A drone's camera lies loose in its housing and has to be pressed forward against its seat, without rattle and without a screw. Two equal pads do it, one on each side of the middle.

- Each pad sits between a flat plastic face and the back of the camera's transmitter board. The gap is 1.4 mm, give or take the play of printed parts.
- Free area on the face, measured from the camera's axis: 2.0 to 6.7 mm above it, and 1.2 to 7.5 mm to the side. Screening, an antenna support and leads take up the rest.
- The pad must stay on the plastic face when the camera is pulled out.
- The board gets warm, and the pad must keep its spring.
- 600 a year.

The gap varies with the printed parts, so the pad has to be soft and thicker than the gap. A 2 mm foam squeezed to 1.4 mm gives up 30% of its thickness: it still presses if the gap grows by a few tenths.

Silicone foam is chosen because it keeps its spring on a warm board. It comes as self-adhesive sheet, so the pad sticks to the plastic face and the camera slides free of it.

The outline is 3.8 × 4 mm, which fits the free area with room for placing by hand. Its corners are rounded to 1 mm, so they do not start to peel. Laser cutting takes it straight from the sheet, with no die to buy for 600 small pads.

The part in FreeCAD (millimetres):

```python
"""Camera pad."""

import FreeCAD as App
import Part
from FreeCAD import Vector

CAMERA_PAD = (3.8, 4)
CAMERA_PAD_T = 2
TAPE_ROUND = 1
size = CAMERA_PAD
thickness = CAMERA_PAD_T

pad = Part.makeBox(size[0], size[1], thickness, Vector(-size[0] / 2, -size[1] / 2, 0))
corners = [e for e in pad.Edges if abs(e.CenterOfMass.z - thickness / 2) < 1e-6]
pad = pad.makeFillet(TAPE_ROUND, corners)

result = pad
Part.show(result)
```
